The rear axle of a small rover rocks 8° each way about a lengthwise 10 mm shaft, and this part carries that shaft's two flanged ball bearings, 10 x 19 x 5 mm. It stands on a 3 mm deck. Take the datum on the deck's top, below the shaft and midway along the part, y to the rear: the shaft's axis is 21.5 mm up, and two 4 mm dowels stand 5 mm out of the deck at y = ±17. The rocking axle begins at y = 25, a circuit board ends at y = −25, and an upper deck lies 65 mm up. A bump lifts the axle with 240 N at y = 78. The shaft's direction sets the rear wheels' heading. Indoor use; 500 a year.

The load hangs far behind the part, so bearing spacing counts most. I use 44 mm of the 50 mm available, which puts the bearings' middles 41 mm apart. The rear one then carries 240 x 98.5 / 41 = 577 N; a shorter block would raise that.

The block is sawn from 6061 bar, 30 x 35 mm. Both ends are faced and one 18.985 mm bore runs through, all in one set-up, so the seats share an axis. That leaves 5.5 mm of wall at the sides and 4 mm above.

The bump tries to lift the block off the deck. Four M4 screws from below, 18 x 28 mm apart, hold it, with at most about 400 N on each rear one. Their threads are 9 mm deep and stay below the bore.

The dowel holes are 4.1 mm, so the block drops on by hand. Their play can turn it by at most 0.1 / 34, or 0.17°, which keeps the wheels' heading true without adjustment.

CAD program (CadQuery, mm):

```python
"""Pivot housing."""

import cadquery as cq

TYRE_D = 125
AXLE_Z = TYRE_D / 2
PLATE = 3
CLEARANCE = 38
LOWER_TOP = CLEARANCE + PLATE
DOWEL_D = 4
DOWEL_SLIP = DOWEL_D + 0.1
DOWEL_DEEP = 6
BREAK = 0.3
F6800 = (10, 19, 5, 21, 1, 12.9, 17)
SEAT_10 = F6800[1] - 0.015  # the middle of N7, for the outer rings
HOUSING_W, HOUSING_L, HOUSING_H, HOUSING_HOLES = 30, 44, 35, (18, 28)
BLOCK_TAP = 9
PIVOT_H = AXLE_Z - LOWER_TOP
HOUSING_PINS = 34

housing = cq.Workplane("XY").box(HOUSING_W, HOUSING_L, HOUSING_H, centered=(True, True, False))
for side in (">Y", "<Y"):
    housing = (
        housing.faces(side)
        .workplane(origin=(0, 0, PIVOT_H))
        .cskHole(SEAT_10, SEAT_10 + 2 * BREAK, 90, depth=HOUSING_L / 2)
    )
housing = (
    housing.faces("<Z")
    .workplane(origin=(0, 0, 0))
    .rarray(*HOUSING_HOLES, 2, 2)
    .hole(4, BLOCK_TAP)  # M4
    .faces("<Z")
    .workplane(origin=(0, 0, 0))
    .rarray(1, HOUSING_PINS, 1, 2)
    .cskHole(DOWEL_SLIP, DOWEL_SLIP + 2 * BREAK, 90, depth=DOWEL_DEEP)
)

result = housing
```
